This removable block holds five glass tubes in a dry heater and passes heat to them from a flat plate below.

- Outline: 140 x 50 mm in plan and 63 mm high, to suit an existing well.
- Tubes: 24 mm outside, 1.2 mm wall, round-bottomed, 150 mm long, with 26.4 mm rims. With the tubes upright, leave at least 5 mm between rims for fingers.
- A 15 mL sample must lie wholly below the block's top.
- A lifting rod, 7.94 mm in diameter, screws upright into an M4 thread 10 mm deep in the top. It must pass the rims by 2 mm with all tubes in place and upright.
- It works at up to 130 °C and is washed with detergent.
- Mass: about 1 kg at most.
- 1,500 a year.

Five tubes in one row would need a 27 mm pitch, and their rims would stand 0.6 mm apart. I stagger them instead, 27 mm apart along the block in two rows 18 mm apart. Rims then clear each other by 6 mm, with 8 mm of metal between bores and 3.75 mm outside them.

Aluminium 6061 conducts well and keeps the mass to 330 cm³ × 2.7 = 0.89 kg. The block is milled from bar for a flat underside, and anodised to stand washing.

The bores are 24.5 mm, which leaves 0.25 mm round the glass. The drill's cone supports the round bottom 50 mm down. A 15 mL sample stands about 46 mm high, so it stays below the top.

The M4 hole lies 10.5 mm off the centre line, on the side with two tubes. The rod passes the nearest rim by 2.3 mm. The price is that the block hangs slightly tilted.

CAD program (CadQuery, mm):

```python
"""Block."""

import math
import cadquery as cq

BLOCK_L, BLOCK_W, BLOCK_H, BLOCK_EDGE = 140, 50, 63, 0.6
BORE_PITCH, BORE_ROW, BORE_D, BORE_DEEP = 27, 9, 24.5, 50
BORES = [(k * BORE_PITCH, -BORE_ROW if k % 2 else BORE_ROW) for k in range(-2, 3)]
LIFT_HOLE, LIFT_DEEP = (0, -10.5), 10
TUBE_D = 24
POINT = 118  # drills
BORE_TIP = BORE_DEEP + TUBE_D / 2 * (1 / math.sin(math.radians(POINT / 2)) - 1)
TAP_DRILL, TAP_ROOM = {3: 2.5, 4: 3.3}, 1.2


def drill_tip(d):
    return d / 2 / math.tan(math.radians(POINT / 2))


def turned(*points):
    """A solid of revolution about z, from (radius, z) corners."""
    return cq.Workplane("XZ").polyline(points).close().revolve(360, (0, 0), (0, 1))


def drilled(d, depth):
    """The room that a drill leaves below z = 0, at full diameter to depth, with a countersunk mouth."""
    return turned(
        (0, 0),
        (0, -depth - drill_tip(d)),
        (d / 2, -depth),
        (d / 2, -BLOCK_EDGE),
        (d / 2 + BLOCK_EDGE, 0),
    )


def tapped(d, depth):
    drill, room = TAP_DRILL[d], depth + TAP_ROOM
    return turned(
        (0, 0),
        (0, -room - drill_tip(drill)),
        (drill / 2, -room),
        (drill / 2, -depth),
        (d / 2, -depth),
        (d / 2, -BLOCK_EDGE),
        (d / 2 + BLOCK_EDGE, 0),
    )


block = (
    cq.Workplane("XY")
    .box(BLOCK_L, BLOCK_W, BLOCK_H, centered=(True, True, False))
    .edges("|Z")
    .chamfer(BLOCK_EDGE)
    .faces("<Z or >Z")
    .edges()
    .chamfer(BLOCK_EDGE)
)

bore = drilled(BORE_D, BORE_TIP - drill_tip(BORE_D))
for x, y in BORES:
    block = block.cut(bore.translate((x, y, BLOCK_H)))

block = block.cut(tapped(4, LIFT_DEEP).translate((*LIFT_HOLE, BLOCK_H)))

result = block
```
